- A screwdriver hooks under this pin to lift a plastic rail latch by 2.8 mm.
- Datum: the latch's top face, on the pin's axis.
- Latch: acetal moulded round the pin, 4.9 wide and 4 thick, solid for 6.4 mm down; its rear face is 1.5 mm behind the axis.
- Blade: up to 1 x 5 mm, arriving from the front on a slope; its upper side lies up to 1.3 mm above the datum.
- Room: the housing's end is 4.6 mm above the datum and its back 1.7 mm behind the axis.
- Load: up to 30 N upwards, at worst off the axis, towards the front.
- It must neither pull out nor turn loose over years at -25 to +70 °C.
- Needed: 30,000 a year.

The blade lifts at one side of the head, so the neck bends as well as stretches. With a 1.2 mm shank and a 2.4 mm head, 30 N at the rim gives 30 x 1.2 / 0.17 = 212 MPa of bending plus 27 of tension. Plastic would fail there. Hardened bolt steel has ample margin, and a headed pin suits cold heading.

The head's underside stands 1.5 mm above the latch, which clears the blade. The head is 1.3 mm high and its upper edge is rounded to 1 mm.

Of the 6 mm shank, 4.5 mm is buried. Three grooves, 0.5 mm long and 0.1 deep, key it into the acetal. The plastic in them shears over about 5.7 mm², so 30 N is only 5 MPa. The grooves start 1.5 mm below the surface, away from the bent neck, and are rolled, so the pin needs no turning.

The model, in CadQuery:

```python
"""Pull pin. z = 0 is the head's underside, 1.5 mm above the latch's top face."""

import cadquery as cq

PIN_D = 1.2
PIN_L = 6
PIN_HEAD_D = 2.4
PIN_HEAD_H = 1.3
PIN_HEAD_R = 1
GROOVE_D, GROOVE_L, GROOVES = 1, 0.5, (-5.5, -4.5, -3.5)

pin = (
    cq.Workplane("XZ")
    .moveTo(0, -PIN_L)
    .lineTo(PIN_D / 2, -PIN_L)
    .lineTo(PIN_D / 2, 0)
    .lineTo(PIN_HEAD_D / 2, 0)
    .lineTo(PIN_HEAD_D / 2, PIN_HEAD_H - PIN_HEAD_R)
    .tangentArcPoint((PIN_HEAD_D / 2 - PIN_HEAD_R, PIN_HEAD_H), relative=False)
    .lineTo(0, PIN_HEAD_H)
    .close()
    .revolve(360, (0, 0), (0, 1))
)

for z in GROOVES:  # anchors
    pin = pin.cut(
        cq.Workplane("XY", origin=(0, 0, z))
        .circle(PIN_D)
        .circle(GROOVE_D / 2)
        .extrude(GROOVE_L)
    )

result = pin
```
